Two lapped blades of an air nipper must stay together as a set when the nipper's pivot pin is pulled out. This part joins them and is their bearing. Datum: the lap's middle plane.

- Front blade: from 0.02 to 6 mm on one side. It has a 12 mm hole and a counterbore 17.2 mm wide and 1.52 mm deep in its outer face. Where the hole meets the counterbore's floor, its rim is chamfered by 0.5 mm, which clears a fillet of up to 0.5 mm under a head. It turns 17° on this part at each cut, without rocking.
- Rear blade: from 0.02 to 6 mm on the other side. It has a 10 mm hole with a 90° countersink, 12.4 mm wide at the outer face. This part is fixed in it for good.
- Pivot pin: 4.96 mm, passes through the middle and must slide out by hand.
- The slot round the blades is 12.1 mm wide, so nothing may stand out.
- The blades pull across each other with up to 2.8 kN.
- Greased; three million cuts a year; 1,200 pieces a year.

The part must be hard where the blade turns and soft where it is fixed. C10C, turned, allows both: head and journal are case hardened and ground, while the neck stays soft enough to flare.

The journal is 11.96 mm across. Its shoulder lands on the rear blade, and the 17 mm head, 1.5 mm thick, sits in the counterbore. Between them the front blade keeps 0.06 mm of end play, set by the rivet and not by how hard it is riveted.

The 9.98 mm neck passes the rear blade, and its end flares by 1 mm into the countersink, 0.2 mm under the face. For the last 3 mm the 5 mm bore widens to 7 mm, so only a thin lip is flared and the pin's bore keeps its size.

In the lap's plane the neck carries 2,800 N / 58.6 mm² = 48 MPa of shear.

CAD program (OpenSCAD, mm):

```openscad
// Hollow rivet. Shouldered rivet with a hard journal; its soft lip is flared into the rear blade. With proud: before it is set.

$fn = 96;

SLIP = 0.04;  // play of the steel pivots
PIVOT = 5;
SEAM = 0.3;
BLADE = 12;
LAP_PLAY = 0.02;
RIVET = 12;
RIVET_NECK = 10;
RIVET_HEAD = 17;
RIVET_HEAD_HEIGHT = 1.5;
RIVET_ROOT = 0.5;
RIVET_FLARE = 1;
RIVET_SUNK = 0.2;  // the set end lies under the blade's face
RIVET_LIP = 7;  // only this counterbored lip is flared, clear of the pin and its bore
RIVET_LIP_LENGTH = 3;

proud = 0;

half = BLADE / 2;
neck = (RIVET_NECK - SLIP / 2) / 2;
end = RIVET_SUNK - BLADE / 2;
eps = 0.01;

// Half section from the axis out to radius r, between heights z0 and z1.
module band(r, z0, z1) {
    translate([0, z0]) square([r, z1 - z0]);
}

// Bore from beyond the axis out to radius r, between heights z0 and z1.
module bore(r, z0, z1) {
    translate([-eps, z0]) square([r + eps, z1 - z0]);
}

// Fillet in the corner between the journal and the underside of the head.
module root() {
    journal = (RIVET - SLIP) / 2;
    under = half - RIVET_HEAD_HEIGHT;
    difference() {
        translate([journal - eps, under - RIVET_ROOT])
            square([RIVET_ROOT + eps, RIVET_ROOT + eps]);
        translate([journal + RIVET_ROOT, under - RIVET_ROOT])
            circle(RIVET_ROOT);
    }
}

module outside() {
    band(RIVET_HEAD / 2, half - RIVET_HEAD_HEIGHT, half);
    band((RIVET - SLIP) / 2, -LAP_PLAY, half);
    band(neck, end - proud, half);
    root();
    if (!proud)
        polygon([
            [0, end],
            [neck + RIVET_FLARE, end],
            [neck, end + RIVET_FLARE],
            [0, end + RIVET_FLARE]
        ]);
}

module inside() {
    bore(PIVOT / 2, end - proud - eps, half + eps);
    bore(RIVET_LIP / 2, end - proud - eps, end + RIVET_LIP_LENGTH);
    // chamfer at the mouth in the head
    polygon([
        [PIVOT / 2 - eps, half - SEAM - eps],
        [PIVOT / 2 + SEAM + eps, half + eps],
        [PIVOT / 2 - eps, half + eps]
    ]);
}

rotate_extrude()
    difference() {
        outside();
        inside();
    }
```
